Pelvis of a plug-together toy figure: it turns under the torso and carries a leg at each end.

Measured from the waist's axis, at mid-height:
- The waist pin runs through from above. It needs a system hole: 10 mm through, 7.3 mm bore, opening to 8 mm over 0.85 mm at both faces. The pin's barbs hook behind the lower mouth and may pull with 40 N before they let go.
- The legs lie against end faces at ±15 mm. Each turns on a split peg that enters the end face on the beam's long axis, 4.8 mm deep, with sprung pads 3.2 to 3.6 mm in. The peg is 7.2 mm thick, and needs the same bore and mouth as the waist pin.
- The pegs push outward for good, and must hold by friction.
- A child pushes them in with up to 41 N.
- Opaque colour; falls from 0.8 m.
- 50,000 a year.

The interfaces give most of the outline: a bar 30 mm long and 10 mm square, with one hole down through its middle and a socket in each end. What is left to settle is the plastic between them.

A solid bar would be thick beside the holes, and would sink and pull the bores out of round, while the pegs rely on true bores. So the end sockets run 9.4 mm deep, though a peg needs only 4.8 mm. That leaves about 2 mm of wall to the waist's bore. Pockets in the top and bottom, 1.8 mm deep, bare the flanks of the tubes round the end sockets, whose walls are 1.2 mm.

Each socket has a straight land where the pads press, 2.3 to 3.9 mm in, and draft elsewhere, so that a peg isn't wedged out.

ABS is stiff and tough enough, and takes colour. The mould parts at the beam's lower edge, with a slide for each end socket.

The model, in CadQuery:

```python
"""Cross beam."""

from math import radians, tan
import cadquery as cq

PITCH = 10
HALF = PITCH / 2
MOUTH_D, MOUTH_DEEP, MOUTH_DRAFT = 8, 0.85, 3
BORE_D, LAND_AT, LAND_TO = 7.3, 2.3, 3.9  # the land that the pads press on has no draft
DRAFT = 1
FINE_DRAFT = 0.55
EDGE_R = 0.3
CROSS_L, CROSS_SOCKET = 3 * PITCH, 9.4
CROSS_POCKET, CROSS_POCKET_W, CROSS_POCKET_FLOOR, CROSS_TUBE_R = (5.2, 13.8), 7.6, 3.2, 4.85
SIDES = (1, -1)


def slope(angle):
    return tan(radians(angle))


def turned(points):
    """An outline of (radius, z) points turned about z."""
    return cq.Workplane("XZ").polyline(points).close().revolve(360, (0, 0, 0), (0, 1, 0))


def socket_side(depth):
    """Mouth and land of the system's socket as (radius, depth) points, down to depth."""
    r, mouth, entry = BORE_D / 2, MOUTH_D / 2 - MOUTH_DEEP * slope(MOUTH_DRAFT), BORE_D / 2 + (LAND_AT - MOUTH_DEEP) * slope(FINE_DRAFT)
    side = [(MOUTH_D / 2, 0), (mouth, MOUTH_DEEP), (entry, MOUTH_DEEP + mouth - entry)]
    return [*side, (r, LAND_AT), (r, LAND_TO), (r - (depth - LAND_TO) * slope(FINE_DRAFT), depth)]


def socket(depth):
    """A blind socket, from z = 0 down."""
    return turned([(0, 0), *[(r, -d) for r, d in socket_side(depth)], (0, -depth)])


def through_socket(length):
    """A socket with a mouth at each end, about z = 0."""
    top = length / 2
    side = socket_side(top)
    return turned([(0, top), *[(r, top - d) for r, d in side], *[(r, d - top) for r, d in side[-2::-1]], (0, -top)])


top_half = HALF - PITCH * slope(FINE_DRAFT)
beam = (
    cq.Workplane("YZ")
    .polyline([(-HALF, -HALF), (HALF, -HALF), (top_half, HALF), (-top_half, HALF)])
    .close()
    .extrude(CROSS_L / 2, both=True)
)

# pockets above and below bare the tubes round the end sockets
pocket_outlines = (
    cq.Sketch()
    .push([(s * sum(CROSS_POCKET) / 2, 0) for s in SIDES])
    .rect(CROSS_POCKET[1] - CROSS_POCKET[0], CROSS_POCKET_W)
    .reset()
    .vertices()
    .fillet(EDGE_R)
)
tube = cq.Workplane("YZ").circle(CROSS_TUBE_R).extrude(CROSS_L / 2, both=True)
pockets = (
    cq.Workplane("XY", origin=(0, 0, -HALF))
    .placeSketch(pocket_outlines)
    .extrude(HALF - CROSS_POCKET_FLOOR, taper=DRAFT)
)
pockets = pockets.union(pockets.mirror("XY")).cut(tube)

beam = beam.cut(pockets).cut(through_socket(PITCH))
for s in SIDES:
    beam = beam.cut(
        socket(CROSS_SOCKET).rotate((0, 0, 0), (0, 1, 0), s * 90).translate((s * CROSS_L / 2, 0, 0))
    )

result = beam
```
